- Rear half of a gripper's piston rod. It clamps the piston, links it to a holding spring and shows switches where the jaws are.
- Datum: the piston's rear face.
- In front: piston 5.6 mm thick with a 4.03 mm hole, in which an O-ring seals on this part from 1.2 to 2.5 mm, then the front rod, tapped M4, 6.5 mm deep.
- Behind: a cover from 1.4 to 5.7 mm, with a 6.2 mm hole and a seal for a 6 mm rod.
- An open pocket, 24 mm across, runs from 8.2 to 21.7 mm; switches look in from both sides.
- The spring's spacer, 7.3 mm across, is drawn against this part by an M4 screw, 16.2 mm back. Turned round, the spring pushes here instead, through a 10 mm face.
- Stroke 5 mm forward; tension up to 337 N. The M4 joints are tightened to 1.2 N·m, about 1500 N.
- Quantity: 400 a year.

Part of this rod works in an open pocket, so it must not rust. Tightening puts 1500 N / 8.8 mm² = 171 MPa into the M4 stud, and the load adds at most 38 MPa. Tightening also twists the stud: about half of the 1.2 N·m passes through its thread, which makes 82 MPa of shear. Together that is √(209² + 3 × 82²) = 253 MPa, above the yield of soft free-machining 303 stainless, about 240 MPa. So the bar must be cold-drawn 303 with a yield of at least 350 MPa, and I control the tightening torque.

The 5.96 mm shank is ground where the seal runs. Its shoulder clamps the piston, and the stud reaches 5 mm into the front rod. The stud's first 3.6 mm stay smooth for the piston's O-ring; the M4 thread starts there. At the other end, a 14 mm disc, 1.5 mm thick, gives the switches their target and the reversed spring its bearing face. After the full 5 mm stroke it still stands 1.5 mm clear of the pocket's front wall.

The disc has two open notches for a pin key, since nothing else can be gripped without marking the shank. An M4 thread from the rear takes the spring's screw. The rod is turned in two stages to keep it stiff.

The model, in build123d:

```python
"""Tail rod. Z points forward along the rod; the piston's rear face, the brief's datum, is at Z = -47.3."""

import math
from dataclasses import dataclass
from build123d import *

PZ = (0, 0, 1)
PITCH = {2.5: 0.45, 3: 0.5, 4: 0.7, 5: 0.8, 13: 0.5}  # by thread diameter: ISO coarse, except the fine 13 mm thread
FINE = 1  # pitch of threads that the table leaves out
DRILL_POINT = 140
LEAD = 0.3  # how far the shank tapers in toward its shoulder, a side
SLIDE_FIT = 0.04


@dataclass
class Holes:
    """Like holes: their mouths, the way into the metal, and a kind: drilled, flat, milled, reamed, bored or tapped."""
    name: str
    kind: str
    d: float
    depth: float
    way: tuple
    at: list
    through: bool = False
    lead: float = 0
    lead_angle: float = 45
    tip: float = DRILL_POINT

    @property
    def pitch(self):
        return PITCH.get(self.d, FINE)

    @property
    def core(self):
        if self.kind == "reamed":
            return round(self.d - (0.2 if self.d < 13 else 0.5), 1)
        return round(self.d - self.pitch, 2) if self.kind == "tapped" else self.d

    @property
    def core_depth(self):
        return self.depth + (0 if self.through else {"tapped": 1.6 * self.pitch, "reamed": 0.6}.get(self.kind, 0))

    @property
    def lead_depth(self):
        return self.lead / math.tan(math.radians(self.lead_angle))


def point_length(d, tip=DRILL_POINT):
    return d / 2 / math.tan(math.radians(tip / 2))


def land(d, z0, z1, start=0.0, end=0.0):
    """(diameter, z) corners of one step of a turned outline, with chamfers; negative chamfers open a bore."""
    first = [(d - 2 * start, z0), (d, z0 + abs(start))] if start else [(d, z0)]
    return first + ([(d, z1 - abs(end)), (d - 2 * end, z1)] if end else [(d, z1)])


STROKE = 5  # piston, and each jaw
ROD_BORE = 6
CAP_BACK = -35.5
COVER_FRONT = -48.5
ROD_D = ROD_BORE - SLIDE_FIT
STUD = 4
PISTON_END_ROOM = 1.2
PISTON_BACK, PISTON_FRONT = COVER_FRONT + PISTON_END_ROOM, CAP_BACK - STROKE - PISTON_END_ROOM
TAIL_TIP, DISC_D, DISC_BACK, DISC_FRONT = PISTON_FRONT + 5, 14, -63.5, -62
TAIL_OUT = (land(DISC_D, DISC_BACK, DISC_FRONT, 0.2, 0.2) + land(ROD_D, DISC_FRONT, PISTON_BACK - 1) + [(ROD_D - 2 * LEAD, PISTON_BACK)]
            + land(STUD, PISTON_BACK, TAIL_TIP, end=0.5))
TAIL_THREAD = Holes("spring screw thread", "tapped", STUD, 7.8, PZ, [(0, 0, DISC_BACK)])
DISC_NOTCH, DISC_NOTCH_X = 2.5, 6.5  # for a pin key


def outline(plane, corners):
    with BuildSketch(plane) as sketch:
        with BuildLine():
            Polyline(*corners, close=True)
        make_face()
    return sketch.sketch


def half_section(steps):
    """What lies between a turned outline and the Z axis."""
    corners = [(0, steps[0][1]), *[(d / 2, z) for d, z in steps], (0, steps[-1][1])]
    return outline(Plane.XZ, list(dict.fromkeys(corners)))


def turn(steps, mode=Mode.ADD):
    revolve(half_section(steps), Axis.Z, mode=mode)


def cut_holes(*sets):
    for h in sets:
        steps = [(h.d + 2 * h.lead, 0), (h.d, h.lead_depth), (h.d, h.depth)]
        if h.kind in ("drilled", "reamed", "tapped") and not h.through:
            steps += [(h.core, h.depth), (h.core, h.core_depth), (0, h.core_depth + point_length(h.core, h.tip))]
        with BuildPart(mode=Mode.PRIVATE) as hole:
            turn(steps)
        with Locations(*[Plane(origin=p, z_dir=h.way) for p in h.at]):
            add(hole.part, mode=Mode.SUBTRACT)


with BuildPart() as part:
    turn(TAIL_OUT)
    cut_holes(TAIL_THREAD)
    with BuildSketch(Plane.XY.offset(DISC_BACK)):
        with PolarLocations(DISC_NOTCH_X + DISC_NOTCH / 2, 2):
            SlotCenterToCenter(DISC_NOTCH, DISC_NOTCH)
    extrude(amount=DISC_FRONT - DISC_BACK, mode=Mode.SUBTRACT)

result = part.part
```
